The suction pipe of a dredge pump has a side opening closed by a vacuum valve, and the joint between the two needs a seal; the valve comes off whenever stones are cleared from the pump. Both flanges are DN150 PN6 with flat faces: centred on the opening they are 265 mm across, with a 154 mm bore and eight M16 bolts on a 225 mm circle, and the joint is laid out for a gap of 2 mm. Sandy seawater stands on both sides, with up to 0.9 bar of suction inside and some oil about, and four are needed a year.

Suction pulls a soft seal inward, so it must be held over a wide face. A full-face ring, 265 mm outside and 154 mm inside, is clamped all over, and the eight bolts through it keep it from creeping into the bore. They also place it by themselves when the valve goes back on in a cramped spot. A narrow ring inside the bolts would have to be held in place by hand.

The sheet is 2.5 mm thick. In the 2 mm gap it is squeezed by a fifth, enough to follow flanges that are not quite flat.

NBR stands both seawater and oil. The bolt holes are 17.5 mm, the same as in the valve's flange. The piece is cut from flat sheet, so a spare can be made from stock when one tears.

CAD program (build123d, mm):

```python
"""Hand hole gasket."""

import math
from build123d import *

CLEAR = {3: 3.4, 4: 4.5, 6: 6.6, 8: 9, 10: 11, 12: 13.5, 16: 17.5, 20: 22, 24: 26}
DN150 = dict(pipe=168, wall=7, flange=265, circle=225, bolts=8)  # EN 1092-1 PN6
GASKET_FREE = 2.5


def circle_of(d, count, start=0.5):
    """Points on a bolt circle; start is in pitches from the x axis."""
    return [(d / 2 * math.cos(math.tau * (k + start) / count), d / 2 * math.sin(math.tau * (k + start) / count)) for k in range(count)]


def disc(d):
    return Face(Wire.make_circle(d / 2))


def plate(face, t, holes=None, windows=()):
    """A flat piece on z = 0; holes: {diameter: points}."""
    with BuildPart() as part:
        extrude(face, amount=t, dir=(0, 0, 1))
        for d, points in (holes or {}).items():
            with Locations(*points):
                Hole(d / 2)
        for window in windows:
            extrude(window, amount=t, dir=(0, 0, 1), mode=Mode.SUBTRACT)
    return part.part


def flange_holes(size):
    return circle_of(size["circle"], size["bolts"])


def bore_of(size):
    return size["pipe"] - 2 * size["wall"]


HAND_BORE, HAND_HOLES = bore_of(DN150), flange_holes(DN150)
d = DN150["flange"]
bore = HAND_BORE
t = GASKET_FREE
holes = {CLEAR[16]: HAND_HOLES}

result = plate(disc(d), t, {bore: [(0, 0)], **(holes or {})})
```
